A toothed belt's idler pulley turns on its own bearings about a fixed axle, which is also moved to tension the belt. The pulley's hub has a 12 mm bore and is 52 mm long. On either side stands a 12.7 mm thick cheek with a slot 12.2 mm wide that allows 8 mm of movement. An M5 jack screw comes through the middle of each cheek, 64.7 mm apart, and must pull the axle along the slot. Each belt run is tensioned to 300 N and the drive can add up to 280 N, so the axle may carry 1200 N. The machine is a laser cutter with three such idlers; 900 axles are needed a year.

The jack screws can pull the axle directly if they thread into it, so no separate blocks are needed. It is a plain C45 pin, 11.98 mm in diameter, which slides into the 12 mm hub and along the 12.2 mm slots.

Two M5 holes are tapped right across it, 64.7 mm apart, in line with the cheeks' middles. The screws also keep it from turning. As they are the supports, bending at the holes is close to nil. It peaks in the middle: taking the 1200 N as a point load there, 1200 x 64.7 / 4 = 19,400 N mm, or 115 MPa, well below C45's yield.

At 80.7 mm long it stands 1.65 mm out of each cheek, so its position in both slots can be compared while tensioning. It is turned from 12.7 mm bar with 0.5 mm chamfers, cross-drilled in a jig and blackened.

The part in CadQuery (millimetres):

```python
"""Idler axle."""

import cadquery as cq

PLATE = 12.7
NEAR, FAR = -1, 1  # the axle's two ends
SIDES = (NEAR, FAR)
SPAN = 52
AXLE_D = 12
PEDESTAL_AT = (SPAN + PLATE) / 2
AXLE_FIT = AXLE_D - 0.02


axle = (
    cq.Workplane("XY")
    .cylinder(2 * (PEDESTAL_AT + 8), AXLE_FIT / 2)
    .edges("<Z or >Z")
    .chamfer(0.5)
)

holes = (
    cq.Workplane("XZ")
    .workplane(offset=-AXLE_D)
    .pushPoints([(0, side * PEDESTAL_AT) for side in SIDES])
    .circle(5 / 2)
    .extrude(2 * AXLE_D)
)

result = axle.cut(holes)
```
